The drum carries a robot's turning column on its foot and lets the cables in from the rear. Datum: the floor on the vertical axis, x forward.

- Foot: top at z 46, twelve M12 screws from below on a 306 mm circle. On that circle a 10 mm dowel at 0° centres the drum, and a 10 mm diamond pin at 150° clocks it. The drum drains through the foot.
- Reducer output: seat at z 260, pilot 160, twelve M12 from below on a 124 mm circle, and a 10 mm diamond pin on that circle at 15°. Its oil drains at (18, −68) and must reach a plug outside. Cables pass the centre.
- Column: underside at z 296. The reducer's case turns with it, at radius 92 down to z 264 and, with its flange and screw heads, at radius 111 down to z 280. The column's gauge pin needs a notch in the rim at radius 176 and −150°.
- Cable box: face at x −198, four M6 at y ±86, z 59 and 255.
- Stop block: foot 118 wide and 24 high, centred at z 282 on a face at x −124, two M10 at y ±46. It pushes sideways with up to 50 kN (estimate).

Peak loads are 2.4 kN m of torque and 2.6 kN m of tilting. Coolant splashes it. We need 1,500 a year.

A closed drum with a duct, a deck and an oil way in one piece calls for a casting. Ductile iron stands the stop's blows, and sand casting round one core suits 1,500 a year. The skin leans 1° for the mould and is about 10 mm thick.

The wall thickens at the bottom to a ring 40 mm wide, which holds the M12 threads. The deck is 22 mm thick. Its twelve screws hold by friction: 12 × 60 kN × 0.12 × 0.062 m ≈ 5.4 kN m, over twice the torque. A 96 mm bore passes the cables.

The stop block lies in a milled pocket 118.1 mm wide, so that the walls take its thrust. The two M10 take its tilt, about 50 × 75 / 105 = 36 kN on one of them. Under the deck, a rib 18 mm wide carries an 8 mm oil way to a plug in the side wall. The rim is milled at z 294, 2 mm under the column.

Coolant gets in through that gap. The fixture holes that drain the deck start at z 268, so by themselves they would leave it 5 mm deep in the ring milled at z 263 round the reducer, over the gap that the reducer's seal shuts. Two 8 mm holes through that ring, at radius 89, at 45° and 225°, let it down into the drum.

CAD program (CadQuery, mm):

```python
"""Base drum."""

import math
import cadquery as cq

PITCH = {3: 0.5, 4: 0.7, 5: 0.8, 6: 1, 8: 1.25, 10: 1.5, 12: 1.75, 20: 1.5}  # ISO metric; M20 is the fine thread of the plugs
CLEAR = {3: 3.4, 4: 4.5, 5: 5.5, 6: 6.6, 8: 9, 10: 11, 12: 13.5}  # ISO 273 medium
LEAD = 0.5
PLAY = 0.08
DOWEL_LENGTHS = {4: 8, 5: 12, 6: 16, 8: 20, 10: 24}  # ISO 2338 m6
DIAMOND_SINK = (3.5, 2.1)
NOTCH_DEPTH = 1.5


def polar(radius, angle):
    return radius * math.cos(math.radians(angle)), radius * math.sin(math.radians(angle))


def mirrored(places):
    return [(u, side * v) for u, v in places for side in (1, -1)]


MASTERING = {"A1": 0, "A2": -60, "A3": 90, "A4": 0, "A5": 0, "A6": 0}  # where each gauge pin finds its notch
MAIN_OUTPUT = 160
MAIN_OUTPUT_RING = (124, 12)
MAIN_DOWEL_ANGLE = 15
MAIN_DOWEL, DRAIN_AT, DRAIN_D = polar(MAIN_OUTPUT_RING[0] / 2, MAIN_DOWEL_ANGLE), polar(70, -75), 6
FOOT_HEIGHT = 46
DRUM_RING = (306, 12, 15)
DRUM_DOWEL_ANGLE = 150  # from the round dowel, which centres the drum on the foot, to the diamond pin, which clocks it
DRUM_DOWELS = [polar(DRUM_RING[0] / 2, angle) for angle in (0, DRUM_DOWEL_ANGLE)]
DRUM_PARTING, DRUM_TOP, DECK = 268, 294, 260
DRUM_SKIN = [(0, 42), (175, 42), (179, DRUM_PARTING), (0, DRUM_PARTING)]  # leans 1 degree for the mould
DRUM_BAND = [(0, DRUM_PARTING), (182, DRUM_PARTING), (181.3, DRUM_TOP + 3), (0, DRUM_TOP + 3)]
DRUM_ROOM = [(0, 30), (135, 30), (136, 72, 4), (166, 84, 8), (169, 250, 10), (100, 250), (84, 236), (44, 236), (43, 280), (0, 280)]
DUCT_FACE, DUCT_HALF = -198, (100, 114)  # half its width at the foot and at the top
DECK_UNDERSIDE = 238
BOX_SCREWS = mirrored([(59, 86), (255, 86)])
STOP_BLOCK_FACE, STOP_BLOCK_LEVEL, STOP_BLOCK_SCREW = -124, 282, 46
STOP_BLOCK = (118, 24, 22)
DRUM_FIXTURE = mirrored([polar(123, angle) for angle in range(15, 150, 30)])  # hold it on the mill
DRAIN_LEVEL, DRAIN_FACE, DRAIN_RIB, DRAIN_SEAL = 249, -175, 18, (12, 1.5)
STOP_BLOCK_FLOOR = STOP_BLOCK_LEVEL - STOP_BLOCK[1] / 2
STOP_BLOCK_LOW, STOP_BLOCK_HIGH = (-192, -STOP_BLOCK[0] / 2 - 0.05), (STOP_BLOCK_FACE, STOP_BLOCK[0] / 2 + 0.05)
A1_GAUGE_RADIUS, A1_GAUGE_ANGLE = 176, -150  # over the drum's rim, which no stop touches


def outline(plane, points):
    """A closed outline on a workplane. A third number rounds that corner."""
    for k, (before, here, after) in enumerate(zip(points[-1:] + points[:-1], points, points[1:] + points[:1])):
        u, v, radius = (*here, 0)[:3]
        at = cq.Vector(u, v)
        back, ahead = [(cq.Vector(*p[:2]) - at).normalized() for p in (before, after)]
        half = back.getAngle(ahead) / 2
        start = at + back * (radius / math.tan(half))
        plane = plane.lineTo(start.x, start.y) if k else plane.moveTo(start.x, start.y)
        if radius:
            middle = at + (back + ahead).normalized() * (radius / math.sin(half) - radius)
            end = at + ahead * (radius / math.tan(half))
            plane = plane.threePointArc((middle.x, middle.y), (end.x, end.y))
    return plane.close()


def oblong(plane, level, low, high, radius=0, inset=0):
    """The wire of a rectangle with round corners; inset moves it inward."""
    (u0, v0), (u1, v1) = [c + inset for c in low], [c - inset for c in high]
    radius = radius - inset if radius else 0
    points = [(u, v, radius) for u, v in ((u0, v0), (u1, v0), (u1, v1), (u0, v1))]
    return outline(cq.Workplane(plane).workplane(offset=level), points).val()


def drafted(*wires):
    """A block with straight walls from wire to wire."""
    return cq.Workplane(obj=cq.Solid.makeLoft(list(wires), True))


def turned(profile):
    """A profile of (radius, level), spun about Z."""
    return outline(cq.Workplane("XZ"), profile).revolve(360, (0, 0, 0), (0, 1, 0))


def tapped(places, d, depth):
    """Blind threads, with their core drilled deeper."""
    return places.cboreHole(d - PITCH[d], d, depth, depth + 2 * PITCH[d])


def dowelled(places, d):
    """Blind holes that take half a dowel each."""
    r, depth = d / 2, DOWEL_LENGTHS[d] / 2 + 0.5
    drilled = depth + 1.5
    reamed = turned([(0, -drilled - 0.36 * r), (r - 0.1, -drilled), (r - 0.1, -depth), (r, -depth), (r, 0), (0, 0)]).val()
    return places.cutEach(lambda loc: reamed.moved(loc), True)


def collared(places, d):
    """Counterbores for the collars of diamond pins, which the mating face shuts in."""
    return places.hole(d + DIAMOND_SINK[0], DIAMOND_SINK[1])


def drum_blank():
    duct = drafted(
        oblong("XY", 42, (DUCT_FACE - 1.8, -DUCT_HALF[0]), (-100, DUCT_HALF[0]), 5),
        oblong("XY", DRUM_PARTING, (DUCT_FACE - 6, -DUCT_HALF[1]), (-100, DUCT_HALF[1]), 5),
    )
    hollow = turned([(0, DRUM_PARTING), (169, DRUM_PARTING, 4), (170.5, DRUM_TOP + 4), (0, DRUM_TOP + 4)])
    # boss of the stop block, with its pocket cast small
    boss = turned([(115, DRUM_PARTING), (176, DRUM_PARTING), (176, DRUM_TOP + 3), (116, DRUM_TOP + 3)]).intersect(
        drafted(
            oblong("XY", DRUM_PARTING, (-190, -72), (-100, 72), 6),
            oblong("XY", DRUM_TOP + 3, (-190, -72), (-100, 72), 6, 1.2),
        )
    )
    pocket = drafted(
        oblong("XY", STOP_BLOCK_FLOOR + 2.5, STOP_BLOCK_LOW, STOP_BLOCK_HIGH, 8, 3.5),
        oblong("XY", DRUM_TOP + 4, STOP_BLOCK_LOW, STOP_BLOCK_HIGH, 8, 2.5),
    )
    return turned(DRUM_SKIN).union(duct).union(turned(DRUM_BAND)).cut(hollow).union(boss).cut(pocket)


def drum_room():
    duct = drafted(
        oblong("YZ", -120, (-78, 78), (78, 238), 14, -3),
        oblong("YZ", DUCT_FACE - 12, (-78, 78), (78, 238), 14),
    )
    low, high = (DRAIN_AT[0] - DRAIN_RIB / 2, -180), (DRAIN_AT[0] + DRAIN_RIB / 2, -78)
    rib = drafted(
        oblong("XY", DRAIN_LEVEL - DRAIN_RIB / 2, low, high),
        oblong("XY", DECK, low, high, inset=-1),
    )
    return turned(DRUM_ROOM).union(duct).cut(rib)


drum = drum_blank().cut(drum_room())

# milled faces
sole = cq.Workplane("XY").box(393, 370, 6, centered=False).translate((-208, -185, FOOT_HEIGHT - 6))
duct_flat = cq.Workplane("XY").box(10, 240, DRUM_PARTING + 4 - 38, centered=False).translate((DUCT_FACE - 10, -120, 38))
stop_block_flat = (  # its walls take the block's thrust
    cq.Workplane("XY")
    .box(STOP_BLOCK_HIGH[0] - STOP_BLOCK_LOW[0], STOP_BLOCK_HIGH[1] - STOP_BLOCK_LOW[1], 30, centered=False)
    .edges("|Z")
    .fillet(5)
    .translate((*STOP_BLOCK_LOW, STOP_BLOCK_FLOOR))
)
drum = drum.cut(sole).cut(duct_flat).cut(stop_block_flat)

# bore, pilot and deck
pilot = (MAIN_OUTPUT + PLAY) / 2
drum = drum.cut(
    turned([
        (0, 230), (48, 230), (48, DECK), (pilot, DECK), (pilot, DECK + 3 - LEAD), (pilot + LEAD, DECK + 3),
        (98, DECK + 3), (98, DECK + 9), (0, DECK + 9),
    ])
)
drum = drum.copyWorkplane(cq.Workplane("XY", origin=(0, 0, DRUM_TOP + 5))).hole(380, 5)
drum = drum.copyWorkplane(cq.Workplane("XY", origin=(0, 0, DECK_UNDERSIDE))).hole(2 * 31 + 90, 5)

# holes from above
parting = cq.Workplane("XY", origin=(0, 0, DRUM_PARTING))
drum = drum.copyWorkplane(parting).pushPoints(DRUM_FIXTURE).hole(CLEAR[8], 29)
drum = tapped(drum.copyWorkplane(parting).pushPoints(mirrored([(-177, 100)])), 5, 10)  # spare threads, for the user's lines, are shut by screws

deck = cq.Workplane("XY", origin=(0, 0, DECK))
drum = drum.copyWorkplane(deck).polarArray(MAIN_OUTPUT_RING[0] / 2, 0, 360, MAIN_OUTPUT_RING[1]).hole(CLEAR[12], DECK - DECK_UNDERSIDE)
drum = dowelled(drum.copyWorkplane(deck).pushPoints([MAIN_DOWEL]), 10)
drum = collared(drum.copyWorkplane(deck).pushPoints([MAIN_DOWEL]), 10)
drum = drum.copyWorkplane(deck).pushPoints([DRAIN_AT]).cboreHole(DRAIN_D, *DRAIN_SEAL, DECK - DRAIN_LEVEL)
drum = (  # empty the ring round the reducer into the drum
    drum.copyWorkplane(cq.Workplane("XY", origin=(0, 0, DECK + 3)))
    .polarArray(178 / 2, 45, 360, 2)
    .hole(8, 28)
)

# holes from below, on a plane whose x runs along Y
below = cq.Workplane("YX", origin=(0, 0, FOOT_HEIGHT))
sole_dowels = [(y, x) for x, y in DRUM_DOWELS]
drum = tapped(drum.copyWorkplane(below).polarArray(DRUM_RING[0] / 2, DRUM_RING[2], 360, DRUM_RING[1]), 12, 22)
drum = dowelled(drum.copyWorkplane(below).pushPoints(sole_dowels), 10)
drum = collared(drum.copyWorkplane(below).pushPoints(sole_dowels[1:]), 10)

# drain, from the side
drain = cq.Workplane("XZ", origin=(DRAIN_AT[0], DRAIN_FACE, DRAIN_LEVEL))
drum = drum.copyWorkplane(drain.workplane(offset=5)).hole(18, 5)
drum = tapped(drum.copyWorkplane(drain), 10, 11)
drum = drum.copyWorkplane(drain).hole(8, DRAIN_AT[1] - DRAIN_FACE + DRAIN_D / 2)

# threads of the duct's box, of the stop block and of the spare
drum = tapped(drum.copyWorkplane(cq.Workplane("ZY", origin=(DUCT_FACE, 0, 0))).pushPoints(BOX_SCREWS), 6, 13)
drum = (
    drum.copyWorkplane(cq.Workplane("ZY", origin=(STOP_BLOCK_FACE, 0, STOP_BLOCK_LEVEL)))
    .pushPoints(mirrored([(0, STOP_BLOCK_SCREW)]))
    .hole(10, 23)
)
spare = cq.Workplane("YZ", origin=(173.5, 0, 54))
drum = drum.copyWorkplane(spare.workplane(offset=4)).hole(13, 4)
drum = tapped(drum.copyWorkplane(spare), 6, 9.5)

# a V of 90 degrees for the gauge pin
notch_angle = A1_GAUGE_ANGLE + MASTERING["A1"]
land = cq.Plane(origin=(*polar(A1_GAUGE_RADIUS, notch_angle), DRUM_TOP), xDir=(*polar(1, notch_angle), 0), normal=(0, 0, 1))
mouth, root = 2 * (NOTCH_DEPTH + 0.2), 2 * 0.1
notch = (
    cq.Workplane(land)
    .workplane(offset=0.2)
    .slot2D(5 + mouth, mouth)
    .workplane(offset=-0.2 - (NOTCH_DEPTH - 0.1))
    .slot2D(5 + root, root)
    .loft(ruled=True)
)

result = drum.cut(notch)
```
